- When a gripper's fork draws back from under a bundle of magazines, this upright holds the bundle where it is.
- Datum: the underside of the gripper's roof plate, from which it hangs; distances run down.
- The bundle's underside is at 659.5, the fork's lowest edge at 676.5. Nothing may hang lower.
- The bundle pushes backward with up to 220 N, as low as 646.5.
- A stay with an M6 thread meets it from behind at 546.5 and leads to the gripper's back.
- Room: 135 mm between the fork's rods; 32 mm front to back, between the cylinder's eye and the jaw.
- It should give less than 1 mm, or the stack goes crooked. Light weight counts.
- 300 a year.

Stiffness is the whole question. A 30 x 20 mm aluminium bar held only at the roof would bend 14 mm under 220 N at 646.5 mm. The stay at 546.5 mm leaves just 100 mm overhanging, and the bar then gives about 0.3 mm, plus what the stay itself yields. With that support the plain bar is enough, and 20 mm of depth fits the 32 mm of room.

It is sawn from 6061-T6 flat bar to 676.5 mm. That reaches 17 mm below the bundle's underside, so the lowest copy can't slip beneath it, and ends level with the fork.

Two M6 threads, 16 mm apart in the top end, take screws through the roof. A third goes through the bar for the stay. The stress is highest there: 22 N m on a section weakened by the hole gives about 14 MPa.

CAD program (build123d, mm):

```python
"""Stripper. z runs up, and the roof plate's underside, from which the brief measures down, is at z = -13.5; the bundle is toward +y."""

from typing import NamedTuple
from build123d import *

CENTRE = (0, 0)
STOCK = 3
PITCH = {3: 0.5, 4: 0.7, 5: 0.8, 6: 1, 8: 1.25, 10: 1.5, 12: 1.75, 14: 2, 16: 2, 20: 2.5}  # ISO 261
CLEARANCE = {3: 3.4, 4: 4.5, 5: 5.5, 6: 6.6, 8: 9, 10: 11, 12: 13.5, 14: 15.5, 16: 17.5, 20: 22}  # ISO 273
COUNTERBORE = {3: 6.5, 4: 8, 5: 10, 6: 11, 8: 15, 10: 18, 12: 20, 14: 23, 16: 26}


def both_sides(spots):
    """The spots, then their mirror images in the opposite order."""
    return [*spots, *[(-u, *rest) for u, *rest in reversed(spots) if u]]


def point(side, level, spot=CENTRE):
    """A spot on the plane at that level of an axis: (y, z) on X, (x, z) on Y, (x, y) on Z."""
    u, v = spot
    return Vector({"X": (level, u, v), "Y": (u, level, v), "Z": (u, v, level)}[side[-1]])


def sign(side):
    return -1 if side[0] == "-" else 1


def station(side, level, spot=CENTRE, turn=0):
    """A place at that spot, with its z toward the side."""
    across = (0, 1, 0) if side[-1] == "X" else (1, 0, 0)
    return Plane(point(side, level, spot), across, point(side, sign(side))).location * Rot(0, 0, turn)


class Flat(NamedTuple):
    """A milled face that looks toward the side."""
    side: str
    level: float
    low: tuple
    high: tuple
    stock: float = STOCK


class Seat(NamedTuple):
    """A round face or bore, from its floor up; core is the diameter that is open before it is cut."""
    side: str
    level: float
    d: float
    height: float
    core: float = 0
    spot: tuple = CENTRE
    lead: float = 0


class Holes(NamedTuple):
    """Holes from a face: "tap" and "tap through", "clear" for a screw, "ream" or "drill"; sink is a counterbore's depth."""
    side: str
    level: float
    spots: list
    kind: str
    size: float
    depth: float
    sink: float = 0
    swing: float = 0  # about the piece's z
    lean: float = 0  # about its y
    pitch: float = 0  # of a fine thread

    def places(self, lift=0):
        """Where the screws' heads bear."""
        return [Rot(0, self.lean, self.swing) * station(self.side, self.level, spot) * Pos(0, 0, lift - self.sink) for spot in self.spots]


CASING_THICK = 1.5
ROOF_THICK = 12
CEILING = -CASING_THICK - ROOF_THICK
FORK_BOTTOM = -690
STRIPPER = (30, 20)
STAY_AT = (0, -560)
STAY_TAP = Holes("-Y", -STRIPPER[1] / 2, [STAY_AT], "tap through", 6, STRIPPER[1])
STRIPPER_TAPS = Holes("+Z", CEILING, both_sides([(8, 0)]), "tap", 6, 17)


def outline(corners, on=Plane.XY):
    """A sketch of a polygon; a corner with a third number is rounded to that radius."""
    with BuildSketch(on) as sketch:
        Polygon(*[corner[:2] for corner in corners], align=None)
        for u, v, radius in [corner for corner in corners if len(corner) == 3]:
            fillet(sketch.vertices().sort_by_distance((u, v, 0))[0], radius)
    return sketch.sketch


def block(x0, x1, y0, y1, z0, z1, mode=Mode.ADD):
    with Locations((x0, y0, z0)):
        Box(x1 - x0, y1 - y0, z1 - z0, align=Align.MIN, mode=mode)


def revolved(corners):
    """The solid that (radius, z) corners sweep about z."""
    with BuildPart() as solid:
        revolve(outline(corners, Plane.XZ), Axis.Z)
    return solid.part


def hole_section(holes):
    """(radius, z) of one hole. Threads are plain at the major diameter; under a blind one the tap drill goes three pitches on."""
    radius, depth = (CLEARANCE[holes.size] if holes.kind == "clear" else holes.size) / 2, holes.depth
    mouth = [(radius, 0)]
    if holes.sink:  # at a dowel's hole it is only drilled, and ends in the drill's cone
        wide = COUNTERBORE[holes.size] / 2
        mouth = [(wide, 0), (wide, -holes.sink), (radius, -holes.sink - 0.6 * (wide - radius) * (holes.kind == "ream"))]
    if holes.kind != "tap":
        return [(0, 0), *mouth, (radius, -depth), (0, -depth)]
    pitch = holes.pitch or PITCH[holes.size]
    core, floor = radius - pitch / 2, -depth - 3 * pitch
    return [(0, 0), *mouth, (radius, -depth), (core, -depth), (core, floor), (0, floor - 0.36 * core)]


def cutters(feature):
    """The solids that a face, a seat or a set of holes takes away."""
    if isinstance(feature, Flat):
        low, high = point(feature.side, feature.level, feature.low), point(feature.side, feature.level + sign(feature.side) * (feature.stock + 1), feature.high)
        return [Solid.make_box(*map(abs, high - low), Plane(tuple(map(min, low, high))))]
    if isinstance(feature, Seat):
        radius, top, lead = feature.d / 2, feature.height, feature.lead
        wall = [(radius, top - lead), (radius + lead, top)] if lead else [(radius, top)]
        return [station(feature.side, feature.level, feature.spot) * revolved([(0, 0), (radius, 0), *wall, (0, top)])]
    drill = revolved(hole_section(feature))
    return [place * drill for place in feature.places(feature.sink)]


def machine(*features):
    """Cuts faces, seats and holes from the part that is being built."""
    if features:
        add([solid for feature in features for solid in cutters(feature)], mode=Mode.SUBTRACT)


width, depth = STRIPPER
with BuildPart() as stripper:
    block(-width / 2, width / 2, -depth / 2, depth / 2, FORK_BOTTOM, CEILING)
    machine(STRIPPER_TAPS, STAY_TAP)

result = stripper.part
```
